- Job: keep drips and humid air out of a trolley's electrical box, between its rim and its lid.
- Box rim: 420 x 170 mm outside, of 2 mm sheet, with closed corners.
- Lid: 421.2 x 171.2 mm inside. With the lid screwed down, 2 mm remain between rim and lid.
- The lid is held by four M4 screws, two on each long side, 320 mm apart. They cannot pull hard on the seal.
- Fitters open the box for repairs. The seal must stay in the lid and not fall among the wiring.
- Greenhouse air, warm and wet.
- 100 a year.

The lid has few screws, so the seal must be soft. I choose closed-cell EPDM foam, which does not soak up water, with an adhesive back that holds it in the lid.

It is 3 mm thick. The 2 mm gap squeezes it by a third, enough to take up small waves in the folded rim.

The frame is 420 x 170 outside, so it drops into the lid with 0.6 mm a side and its outer edge lies over the rim. Its band is 8 mm wide. The rim presses on only the outer 2 mm; the other 6 mm give the adhesive its area and keep foam over the rim when the lid sits to one side.

It is cut in one piece from flat sheet, so there are no joints at the corners to leak. The corners have a 2 mm radius.

The model, in CadQuery:

```python
"""Control gasket."""

import cadquery as cq

CONTROL = (420, 170, 80)
GASKET_W = 8
GASKET_T = 3


def gasket(width, depth):
    """Drawn at its free thickness, before the rim squeezes it. The face at z = 0 is stuck in the lid."""
    opening = (
        cq.Workplane("XY")
        .rect(width - 2 * GASKET_W, depth - 2 * GASKET_W)
        .extrude(-GASKET_T)
        .edges("|Z")
        .fillet(2)
    )
    return (
        cq.Workplane("XY")
        .rect(width, depth)
        .extrude(-GASKET_T)
        .edges("|Z")
        .fillet(2)
        .cut(opening)
    )


result = gasket(*CONTROL[:2])
```
